This part closes the underside of a driverless pallet vehicle and ties its side walls together. Datum: vehicle middle, x rearward, y sideways, in mm.

- It fits between walls at y = ±654, from x = -1,184 to 1,632.
- A cross plate stands on it at x = 772 to 780. Two wheel plates stand at y = ±(496 to 508), x = 780 to 1,184.
- Rear wheels, 300 diameter x 100 wide, centred at x = 980, y = ±575, must drop out downward. Their pins come out toward the middle.
- Fitters need to reach conveyor drives and bolts from below: x = 0 to 600 at y = ±(130 to 520); x = 940 to 1,035 at y = 150 to 460; and x = -900 to -300 at y = -130 to -520.
- A charging collector hangs at (-650, 280) on M6 screws 110 either side in x, with cables rising at its middle.
- Two 1.2 kg scanners stand at (1,575, ±585), on M6 screws 35 either side in y.
- 20 a year; wet floors below.

The floor carries only light units, but it must tie the walls and still let fitters through. I cut it from one 3 mm S355 sheet by laser, weld it in and powder coat it with the chassis.

Each wheel gets a 320 x 134 opening, which leaves 10 mm at each end and 17 mm at each side. A separate opening inboard, x = 900 to 1,140 and y = 100 to 470, serves the pin and the gearmotor. The 38 mm strip between the two stays, because the wheel plate is welded to it.

Three larger openings with 40 mm corners give access to the other drives: two at x = -45 to 640, and one at x = -960 to -270 on the -y side only. The other side stays closed to carry the collector.

The collector has a 70 mm cable hole and two 8.7 mm holes for M6 clinch nuts, since 3 mm is too thin for a good thread. The scanners' screws pass through 6.6 mm holes.

CAD program (build123d, mm):

```python
"""Floor."""

import math
from build123d import *

SIDES = (-1, 1)
CLEAR = {3: 3.2, 4: 4.5, 5: 5.5, 6: 6.6, 8: 9, 10: 11, 12: 13.5}
CLINCH_HOLE = 8.7  # for an M6 self-clinching nut
PLATE = 6
HEAVY = 8
THICK = 12
HALF = 660  # outer face of a side wall
INNER = HALF - PLATE
BULK = 1192
TAIL = 1638
FLOOR_T = 3
COLLECTOR_X, COLLECTOR_Y, COLLECTOR_HOLES = -650, 280, 110  # between the tracks of the wheels
REAR_SCANNER_X = 1575
SCANNER_HOLES = 35
SHELF_Y = 585
WHEEL_W = 100
STEER_X, WHEELBASE, TRACK = -1500, 2480, 1150
REAR_X = STEER_X + WHEELBASE
REAR_GAP = 17
SEAT_Y = TRACK / 2 - WHEEL_W / 2 - REAR_GAP - THICK  # inner face of a wheel plate


def sin(degrees):
    return math.sin(math.radians(degrees))


def cos(degrees):
    return math.cos(math.radians(degrees))


def outline(corners):
    """A face through corners (u, v) or (u, v, radius)."""
    spots, edges, ends = [Vector(*c[:2]) for c in corners], [], []
    for k, (corner, p) in enumerate(zip(corners, spots)):
        if len(corner) < 3 or not corner[2]:
            ends.append((p, None, p))
            continue
        a, b = (spots[k - 1] - p).normalized(), (spots[(k + 1) % len(spots)] - p).normalized()
        half = a.get_angle(b) / 2
        reach = corner[2] * cos(half) / sin(half)
        ends.append((p + a * reach, p + (a + b).normalized() * corner[2] * (1 / sin(half) - 1), p + b * reach))
    for (start, middle, end), following in zip(ends, ends[1:] + ends[:1]):
        if middle is not None:
            edges.append(Edge.make_three_point_arc(start, middle, end))
        if (following[0] - end).length > 1e-6:
            edges.append(Edge.make_line(end, following[0]))
    return Face(Wire(edges))


def holes(d, points):
    """Round holes in the open sketch."""
    with Locations(*[tuple(p) for p in points]):
        Circle(d / 2, mode=Mode.SUBTRACT)


def window(u0, u1, v0, v1, r):
    """A window with round corners in the open sketch."""
    with Locations(((u0 + u1) / 2, (v0 + v1) / 2)):
        RectangleRounded(abs(u1 - u0), abs(v1 - v0), r, mode=Mode.SUBTRACT)


with BuildPart() as floor:
    with BuildSketch():
        add(outline([(HEAVY - BULK, -INNER), (TAIL - PLATE, -INNER), (TAIL - PLATE, INNER), (HEAVY - BULK, INNER)]))
        for s in SIDES:
            window(REAR_X - 160, REAR_X + 160, s * (SEAT_Y + THICK), s * (INNER - THICK), 10)  # the wheel drops out through here
            window(REAR_X - 80, REAR_X + 160, s * 100, s * 470, 30)  # its pin, and the upper deck's gearmotor, are reached through here
            window(-45, 640, s * 110, s * 540, 40)  # the lower gearmotors, stop motors and inner roller bolts through here
            holes(CLINCH_HOLE, [(COLLECTOR_X + s * COLLECTOR_HOLES, COLLECTOR_Y)])
            holes(CLEAR[6], [(REAR_SCANNER_X, s * SHELF_Y + t * SCANNER_HOLES) for t in SIDES])
        window(-960, -270, -540, -110, 40)  # and the front lane's gearmotors and chains through here
        holes(70, [(COLLECTOR_X, COLLECTOR_Y)])
    extrude(amount=FLOOR_T)

result = floor.part
```
